- Spacer between the two plates of a robot's thigh, and anchor for the rear eye of a linear actuator.
- Datum: the eye's pin axis, along y; z along the thigh.
- Thigh plates: inner faces at y ±32, each 6 thick. Each has a 20 mm bore on the pin axis, an 8 mm dowel hole at x −26, z 0, and M5 clearance holes at x −27, z ±9.5.
- Actuator eye: a ring 30 across and 12 wide, with a bush 15 across and 16 wide, on a 12 mm dowel 70 long. The actuator leaves along z and leans up to 7° either way. A collar 29 across starts 22 mm from the pin.
- Load: 8,000 N along the actuator, either way, plus the thigh's twist.
- 400 a year.

The block has to put 8,000 N into two thin plates without relying on screw friction. A 20 mm spigot on the pin axis stands 4 mm into each plate and is bonded there. Each carries 4,000 N, or 4,000 / (20 × 3) = 67 MPa of bearing pressure on the 3 mm between the chamfers. An 8 mm dowel 26 mm away stops the block from turning, and so carries the thigh's twist together with the spigot. Two M5 screws a side only clamp.

I mill it from 7075-T6, 48 × 30 in section and 64 between the plates. A 16.2 mm slot, open at the front and at both ends, takes the eye with 0.1 mm of play a side, and its floor lies 3.5 mm behind the eye. The block ends 15 mm from the pin, so the actuator's collar stays clear as it leans. The cheeks are 24 mm thick, which keeps the pin well supported.

The part in build123d (millimetres):

```python
"""Thigh block. It spaces the thigh plates and is the clevis of a strut's rear eye. On each side the bonded spigot and a dowel carry the thigh's twist."""

from typing import NamedTuple
from build123d import *

LEFT, RIGHT = 1, -1
SIDES = (LEFT, RIGHT)
Y = Vector(0, 1, 0)
Z = Vector(0, 0, 1)
LEAD_IN = 0.5
PLAY = 0.04
LIGHT_PRESS = 0.03
END_PLAY = 0.1
DOWEL_FIT = 0.02  # a dowel reamer is this much over or under size
PITCH = {2: 0.4, 2.5: 0.45, 3: 0.5, 4: 0.7, 5: 0.8, 6: 1, 8: 1.25, 10: 1.5, 12: 1.75}


class Eye(NamedTuple):
    """A rod end: bushed where its strut swings in one plane, spherical where it swivels."""
    pin: float
    outside: float
    ring: float
    ball: float
    wide: float
    neck: float
    thread: float

    slot = property(lambda e: e.wide / 2 + END_PLAY)
    cell = property(lambda e: 2.4 * e.thread)


class Strut(NamedTuple):
    """A roller-screw strut along z, measured from its rear eye."""
    name: str
    eye: Eye
    closed: float
    stroke: float
    lead: float
    thrust: float
    tail: float
    collar: float
    thread: float
    body: float
    slim: float
    nose: float
    journal: float
    bore: float
    rollers: float
    rod: float
    rear_bearing: tuple
    front_bearing: tuple
    stator: float
    rotor: float
    stack: float
    cable: float
    spanner: tuple
    flat: float = 0
    fins: int = 0

    floor = property(lambda s: s.tail + s.eye.thread)
    nut_at = property(lambda s: s.floor + 3)
    bearing_at = property(lambda s: s.nut_at + 6)
    shoulder = property(lambda s: s.bearing_at + s.rear_bearing[1])
    motor = property(lambda s: s.shoulder + s.cable + 2)
    motor_end = property(lambda s: s.motor + s.stack)
    leads = property(lambda s: (s.shoulder + s.motor) / 2)
    nut_end = property(lambda s: s.nut_at + s.stroke + s.rollers)
    end = property(lambda s: s.nut_end + 1 + s.nose)
    outlet = property(lambda s: s.journal / 2 + 2.6)
    grooves = property(lambda s: [s.motor + k * (FIN_GAP + FIN_T) for k in range(s.fins)])


FIN_GAP = 3
FIN_T = 1.5
LEG = Strut("Leg", Eye(12, 30, 12, 22, 16, 24, 12), closed=265, stroke=86, lead=3, thrust=8000, tail=26, collar=61, thread=57, body=56, slim=42, nose=14,
            journal=30, bore=25, rollers=30, rod=16, rear_bearing=(55, 9), front_bearing=(37, 4), stator=52, rotor=38, stack=84, cable=5, spanner=(44, 5), fins=13)
THIGH_HALF = 32
BLOCK_SCREWS, BLOCK_SPIGOT, BLOCK_DOWEL, BLOCK_DOWEL_D, BLOCK_DOWEL_IN = ((-27, -9.5), (-27, 9.5)), 20, (-26, 0), 8, 14


def outline(*corners):
    """A polygon through (u, v), or (u, v, radius) where the corner is rounded."""
    with BuildSketch() as sketch:
        Polygon(*[corner[:2] for corner in corners], align=None)
        for u, v, radius in (corner for corner in corners if len(corner) > 2 and corner[2]):
            fillet(sketch.vertices().sort_by_distance((u, v, 0))[0], radius)
    return sketch.sketch


def oblong(u0, u1, v0, v1, radius=0):
    return outline((u0, v0, radius), (u1, v0, radius), (u1, v1, radius), (u0, v1, radius))


def across(sketch, y0, y1, mode=Mode.ADD):
    """Extrudes a sketch in x and z from y0 to y1."""
    extrude(Plane.XZ.offset(-y0) * sketch, y1 - y0, dir=Y, mode=mode)


def upright(sketch, z0, z1, mode=Mode.ADD):
    """Extrudes a sketch in x and y from z0 to z1."""
    extrude(Plane.XY.offset(z0) * sketch, z1 - z0, dir=Z, mode=mode)


def half_section(*corners):
    """The half section of a round part, through (diameter, z), or (diameter, z, chamfer)."""
    spots, points = [Vector(corner[0] / 2, corner[1]) for corner in corners], []
    for k, (corner, spot) in enumerate(zip(corners, spots)):
        neighbours = (spots[k - 1], spots[(k + 1) % len(spots)])
        points += [spot + (other - spot).normalized() * corner[2] for other in neighbours] if len(corner) > 2 and corner[2] else [spot]
    return Plane.XZ * outline(*[(point.X, point.Y) for point in points])


def turn(*corners, at=(0, 0, 0), way=Z, mode=Mode.ADD):
    revolve(Plane(at, z_dir=way) * half_section(*corners), Axis(at, way), mode=mode)


def sink(spots, way, *corners):
    """Cuts a hole of that half section at each spot."""
    with BuildPart() as hole:
        turn(*corners)
    add([Plane(spot, z_dir=way) * hole.part for spot in spots], mode=Mode.SUBTRACT)


def ream(spots, way, d, depth, through=False):
    """A fitted bore with a lead-in at its mouth, and at its far end if it goes through."""
    far = [(d, depth - LEAD_IN), (d + 2 * LEAD_IN, depth)] if through else [(d, depth)]
    sink(spots, way, (0, 0), (d + 2 * LEAD_IN, 0), (d, LEAD_IN), *far, (0, depth))


def tap(spots, way, m, depth):
    """A blind thread, with its core hole three pitches deeper."""
    core, floor = m - PITCH[m], depth + 3 * PITCH[m]
    sink(spots, way, (0, 0), (m, 0), (m, depth), (core, depth), (core, floor), (0, floor + 0.3 * core))


def side_spot(xz, y=0):
    return Vector(xz[0], y, xz[1])


end = THIGH_HALF + 4
with BuildPart() as block:
    across(outline((-34, -15, 4), (14, -15, 12), (14, 15, 12), (-34, 15, 4)), -THIGH_HALF, THIGH_HALF)
    turn((0, -end), (BLOCK_SPIGOT - PLAY, -end, LEAD_IN), (BLOCK_SPIGOT - PLAY, end, LEAD_IN), (0, end), way=Y)
    upright(oblong(-18.5, 30, -LEG.eye.slot, LEG.eye.slot, 6.5), -20, 20, Mode.SUBTRACT)
    ream([(0, -end, 0)], Y, LEG.eye.pin - LIGHT_PRESS, 2 * end, through=True)
    for side in SIDES:
        tap([side_spot(at, side * THIGH_HALF) for at in BLOCK_SCREWS], -side * Y, 5, 12)
        ream([side_spot(BLOCK_DOWEL, side * THIGH_HALF)], -side * Y, BLOCK_DOWEL_D - DOWEL_FIT, BLOCK_DOWEL_IN + 0.5)

result = block.part
```
